- Carries a robot's wheel outside the body, and a chain sprocket and motor coupling inside it.
- Datum: outer face of the side wall, outboard positive.
- Bearings: two 6004 (bore 20, width 12) at -12 to 0 and 26 to 38, with a spacer between. The axle must take thrust both ways.
- Lip seal 25 x 42 x 7 at 43 to 50, in wet grit.
- Wheel hub: bore 20, from 52 to 88, 6 mm key; then a washer and an M16 x 1.5 nut that reach to 106.5.
- Sprocket: bore 20, from -46.2 to -18.2, 6 mm key. Chain pull 1.6 kN at -43.6.
- Coupling hub: bore 20, from -76.6 to -51.2, 6 mm key. Nothing may stand out of its inner face.
- Torque 48 N m, both directions.
- 200 a year.

One collar does three jobs. It is 25 mm across, from 38 to 52: the outer bearing stops against one end, the wheel hub against the other, and the seal runs on its surface. Grit under the lip would wear a soft shaft, so the axle is stainless 420, which resists rust and can be hardened there and ground.

All the seats are 20 mm, so it can be turned from small bar and everything slides on from its own end. A circlip groove at -12 holds the inner bearing and takes thrust the other way.

Bending is worst beside the inner bearing. At the groove, 19 mm across, the chain gives 1,600 × 31.6 = 51 N m, about 75 MPa.

Three keyways, 6 wide and 3.5 deep, lie in one line, so they are milled in one set-up. The inner end stops at -76, just inside the coupling. The thread ends at 108, past the nut.

The part in OpenSCAD (millimetres):

```openscad
// Drive axle.

$fn = 96;

shaft_d = 20;
slip = 0.02;
grip = 0.012;
collar_d = 25;
bearing_b = 12;
bearing_gap = 26;
collar_z = bearing_gap + bearing_b;
hub_z = 52;
thread_d = 16;
thread_z = 86;
axle_end_z = 108;
relief_d = 13.7;
relief_b = 3;
clip_d = 19;
clip_groove_b = 1.3;
key_b = 6;
key_l = 25;
short_key_l = 22;
key_depth = 3.5;
key_seat_b = key_b - 0.02;  // P9
wheel_key_z = 69;
sprocket_key_z = -31.5;
coupling_key_z = -63;
drive_end_z = -76;

// From the inner end to the thread's tip.
function axle_outline(end) =
    let (
        r = (shaft_d + grip) / 2,
        seat = (shaft_d - slip) / 2,
        collar = collar_d / 2,
        tip = thread_d / 2,
        groove = -bearing_b - clip_groove_b
    )
    [
        [seat - 1, end],
        [seat, end + 1],
        [seat, groove],
        [clip_d / 2, groove],
        [clip_d / 2, -bearing_b],
        [r, -bearing_b],
        [r, collar_z],
        [collar, collar_z],
        [collar, hub_z - 1.5],
        [collar - 0.5, hub_z],
        [seat, hub_z],
        [seat, thread_z - 1],
        [seat - 1, thread_z],
        [relief_d / 2, thread_z],
        [relief_d / 2, thread_z + relief_b],
        [tip, thread_z + relief_b],
        [tip, axle_end_z - 1],
        [tip - 1, axle_end_z]
    ];

axle_keys = [
    [wheel_key_z, key_l],
    [sprocket_key_z, short_key_l],
    [coupling_key_z, short_key_l]
];
centre_d = 5;
centre_depth = 2.5;

module key_slot(length) {
    hull()
        for (side = [-1, 1])
            translate([0, side * (length - key_seat_b) / 2])
                circle(d = key_seat_b);
}

difference() {
    rotate_extrude()
        polygon(concat(
            [[0, drive_end_z + centre_depth], [centre_d / 2, drive_end_z]],
            axle_outline(drive_end_z),
            [[centre_d / 2, axle_end_z], [0, axle_end_z - centre_depth]]
        ));

    for (key = axle_keys)
        translate([shaft_d / 2 - key_depth, 0, key[0]])
            rotate([90, 0, 90])
                linear_extrude(height = key_b)
                    key_slot(key[1]);
}
```
